- Connects a servo motor to the long shaft that turns a robot's tool flange.
- z = 0 is the end away from the motor. The motor's collar is at z = 25, a spinning pulley's end at z = −1.5.
- Motor shaft: 10 mm, reaching in to z = 11.5, with a 3 mm key standing 1.2 proud.
- Driven shaft: 10 mm, ending at z = 10.5, same key. It runs free for about 400 mm to its next bearing.
- The motor is fitted last, from behind, with the coupling already on it; nobody can reach the driven shaft then.
- 1.1 N m peak, both directions, 5,030 rpm. Dry.
- Around it: a 60 mm bore.
- 800 a year.

A plain rigid sleeve does this job. The driven shaft is 10 mm thick and free for 400 mm, so it bends enough to forgive a small misalignment, and no flexible coupling is needed.

I turn it from C45 bar, 19 mm outside and 25 mm long, which fills the space up to the motor's collar and leaves 1.5 mm to the pulley. The 10 mm bore is reamed so that it slides over the driven shaft. It must find that shaft blind, and the shaft's free end hangs about 0.3 mm low by its own weight, 0.2 mm from the bend of its free length and 0.1 mm from its slope at the bearing, more with play there. A sharp mouth could catch on it, so the bore has a chamfer of 1 mm x 45° at z = 0, which takes in a shaft up to 1 mm off centre. The straight flank of the driven shaft's key starts at z = 1.2, so the chamfer takes nothing from it.

One keyway is broached right through and serves both keys. At 1.1 N m a key carries 1.1 / 0.005 = 220 N, about 26 MPa on the straight 7 mm of its flank. Over the keyway 3 mm of wall remains.

An M4 set screw, 6 mm from the motor's end and opposite the key, keeps the sleeve on the motor shaft. The driven shaft stays free to slide.

The part in FreeCAD (millimetres):

```python
"""Coupling."""

import FreeCAD as App
import Part
from FreeCAD import Vector

SHAFT = 10
KEY = (3, 1.2)  # width, height above the shaft
KEY_ROOM = 0.3
COUPLING_LONG = 25
COUPLING_D = 19
COUPLING_MOUTH = 1  # chamfer by which the bore finds the driven shaft
EDGE = 0.3
SET_SCREW_D = 4


def keyway(shaft, key, start, end):
    """The slot in a hub for a parallel key that stands on +x."""
    reach = shaft / 2 + key[1] + KEY_ROOM
    return Part.makeBox(reach, key[0], end - start, Vector(0, -key[0] / 2, start))


# The turned outline, with a chamfer at each end
bore, r = SHAFT / 2, COUPLING_D / 2
profile = [
    (bore, COUPLING_MOUTH),
    (bore + COUPLING_MOUTH, 0),
    (r - EDGE, 0),
    (r, EDGE),
    (r, COUPLING_LONG - EDGE),
    (r - EDGE, COUPLING_LONG),
    (bore, COUPLING_LONG),
]
points = [Vector(x, 0, z) for x, z in profile]
face = Part.Face(Part.makePolygon(points + points[:1]))
sleeve = face.revolve(Vector(0, 0, 0), Vector(0, 0, 1), 360)

sleeve = sleeve.cut(keyway(SHAFT, KEY, 0, COUPLING_LONG))

# The set screw is on the side that is away from the key
set_screw = Part.makeCylinder(SET_SCREW_D / 2, COUPLING_D, Vector(0, 0, COUPLING_LONG - 6), Vector(-1, 0, 0))
sleeve = sleeve.cut(set_screw)

result = sleeve
Part.show(result)
```
